Under a tipping load bed, each hinge lug needs a member that carries its bending forward into the frame. From the hinge axis, the face of one cross member stands 100 mm ahead and that of another 10 mm behind; both are 30 mm high with undersides 68 mm above the axis, the floor sheet lies on top of them, and the 8 mm thick lug comes up to their underside. When tipping starts, the lug is pulled along the robot with 6.7 kN at the axis, or 11 kN if the hydraulic relief valve opens; the bed works outdoors and 400 of these are needed a year.

The pull acts 83 mm below the middle of the cross members, so it bends this piece by 6,700 x 0.083 = 556 N m, and by 913 N m at the relief valve's pressure.

The gap sets the length at 110 mm and the floor sets the height at 30 mm. Width and wall are mine to choose. Box section of 40 x 30 x 3 mm has about 3.2 cm³, which gives 175 MPa in work and 285 MPa at relief. That calls for S355; S235 would yield in the second case.

A closed section also resists twist if the lug is pushed sideways. Its 40 mm width puts a wall on each side of the 8 mm lug and leaves room for a weld along both of the lug's faces. The ends are sawn square to butt against the cross members, so the piece is a plain length of stock with no holes.

The model, in FreeCAD:

```python
"""Hinge beam. Takes the hinge lug's moment forward to the ram bearer."""

import FreeCAD as App
import Part
from FreeCAD import Vector

BED_Y = 77
BEARER = (40, 30, 2)
BEARERS = (-518, -260, 50, 518)
RAM_BEARER_Y = 425
BEAM = (40, 30, 3)
RAM_BEARER = (80, 30, 3)
LUG_Y = BEARERS[-1] - BEARER[0] / 2


def rounded_bar(wide, high, radius, length):
    """Solid bar along x, about its middle, with its long edges rounded."""
    bar = Part.makeBox(length, wide, high, Vector(-length / 2, -wide / 2, -high / 2))
    long_edges = [e for e in bar.Edges if e.BoundBox.XLength > length / 2]
    return bar.makeFillet(radius, long_edges)


def box_tube(wide, high, wall, length):
    """Box section along x, about its middle: wide along y, high along z."""
    outer = rounded_bar(wide, high, 1.5 * wall, length)
    inner = rounded_bar(wide - 2 * wall, high - 2 * wall, 0.5 * wall, length)
    return outer.cut(inner)


BEAM_Y = (RAM_BEARER_Y + RAM_BEARER[0] / 2, BED_Y + LUG_Y)

result = box_tube(*BEAM, BEAM_Y[1] - BEAM_Y[0])
Part.show(result)
```
